The upper half of a small drone's battery case, 50,000 a year, needs drawing. It is joined for good to an ABS tray that has a weld bead on its rim.

Take z from the joint and y from the case's front end. The tray's outline there is 35 x 63 with 5 mm corners, and its wall is 1.05 thick. It has two pins, 1.5 across at the tip, 1.63 at the foot and 2.4 high, at (±11, 3.1), and a tongue 11.8 wide and 1.6 high just inside its rear wall. The lithium cell, 31 x 51, reaches up to z 5.05 and needs at least 1 mm above it to swell. A 12 mm wide socket stands in the front wall up to z 3, with ears behind the wall.

The case slides into a bay under lips at z 7.8. It is pushed, pulled and dropped by hand.

The lid has to melt into the tray, so it is the same ABS, injection moulded. Its wall is also 1.05 mm, which puts the tray's bead under the middle of its rim.

Height is fixed from both sides. The top is at 7.5 mm, 0.3 mm under the lips. The inside is at 7.5 − 1.05 = 6.45 mm, which leaves 1.4 mm above the cell.

Two posts, 2.7 mm across at the joint, hang from the top with holes for the tray's pins, 1.7 mm at the mouth. Holes 3 mm deep would be enough to keep the pins from bottoming before the rims meet. Above them, though, a 3.7 mm post would be solid, 3.8 mm across on a 1.05 mm wall, and would leave a sink in the top. So the holes run on to z 6.4, with half a degree of draft to free their core pins. That leaves the slim posts a wall of 0.5 mm at the joint and 0.6 mm at the top, under 60% of the top's. A small rib ties each post to the front wall. At 1.4 mm it would be thicker than the wall it stands on, and would leave a sink too, so it is 0.5 mm thick at the joint and 0.6 mm at the top. At the rear the tray's tongue bears inside the plain wall, so nothing is needed there.

Half of the socket's window is cut in the front edge, which lets the socket drop into the tray before the lid closes over it. The upper edges are rounded to 3 mm to lead under the lips.

The model, in build123d:

```python
"""Battery lid. The joint is at z = 0 and the case's front end at y = -20.5."""

import math
from build123d import *

PACK_WIDE, PACK_REAR, PACK_CORNER, PACK_EDGE = 35, 42.5, 5, 3
PACK_FRONT = -20.5
PACK_HIGH = 15
PACK_WALL = 1.05
PACK_PINS = [(s * 11, PACK_FRONT + 3.1) for s in (1, -1)]
CONNECTOR = (12, 5.5, 6)


def tan(degrees):
    return math.tan(math.radians(degrees))


def peg(d, root, end, at=(0, 0), draft=0.0):
    """A round boss or hole along z, d across at its end and wider toward its root."""
    long = abs(end - root)
    plane = Plane((*at, root), x_dir=(0, 1, 0), z_dir=(0, 0, end - root))
    return Solid.make_cone(d / 2 + long * tan(draft), d / 2, long, plane) if draft else Solid.make_cylinder(d / 2, long, plane)


def pad(size, root, end, at=(0, 0), draft=0.0, corner=0.0, edge=0.0):
    """A block or pocket along z, of that size at its end and wider toward its root, with round corners and a round edge at its end."""
    long = abs(end - root)
    more = long * tan(draft)
    plane = Plane((*at, root), x_dir=(1, 0, 0), z_dir=(0, 0, end - root))
    with BuildPart() as block:
        with BuildSketch(plane):
            if corner:
                RectangleRounded(size[0] + 2 * more, size[1] + 2 * more, corner + more)
            else:
                Rectangle(size[0] + 2 * more, size[1] + 2 * more)
        extrude(amount=long, taper=draft)
        if edge:
            fillet(block.faces().sort_by(Axis(plane.origin, plane.z_dir))[-1].edges(), edge)
    return block.part.solid()


def pack_cup(side, wall=0.0):
    """The battery case from its joint up (1) or down (-1); with wall, its room."""
    size = [s - 0.25 - 2 * wall for s in (PACK_WIDE, PACK_REAR - PACK_FRONT)]
    return pad(size, 0, side * (PACK_HIGH / 2 - wall), (0, (PACK_REAR + PACK_FRONT) / 2), 1, PACK_CORNER - wall, PACK_EDGE - wall)


def pack_window(side):
    """Half of the connector's window."""
    return pad((CONNECTOR[0] + 0.1, 4), 0, side * CONNECTOR[2] / 2, (0, PACK_FRONT), 4)


def pack_half(side):
    with BuildPart() as half:
        add(pack_cup(side))
        add([pack_cup(side, PACK_WALL), pack_window(side)], mode=Mode.SUBTRACT)
    return half.part


with BuildPart() as lid:
    with Locations(*PACK_PINS):  # sockets for the tray's pins
        add([peg(2.7, PACK_HIGH / 2, 0, draft=0.6), pad((0.5, 1.6), PACK_HIGH / 2, 0, (0, -1.9), 0.6)])
    add(pack_cup(1, PACK_WALL / 2), mode=Mode.INTERSECT)
    add(pack_half(1))
    with Locations(*PACK_PINS):  # their holes run up to the top wall, so that it doesn't sink
        add(peg(1.6, 0, 6.4, draft=0.5), mode=Mode.SUBTRACT)

result = lid.part
```
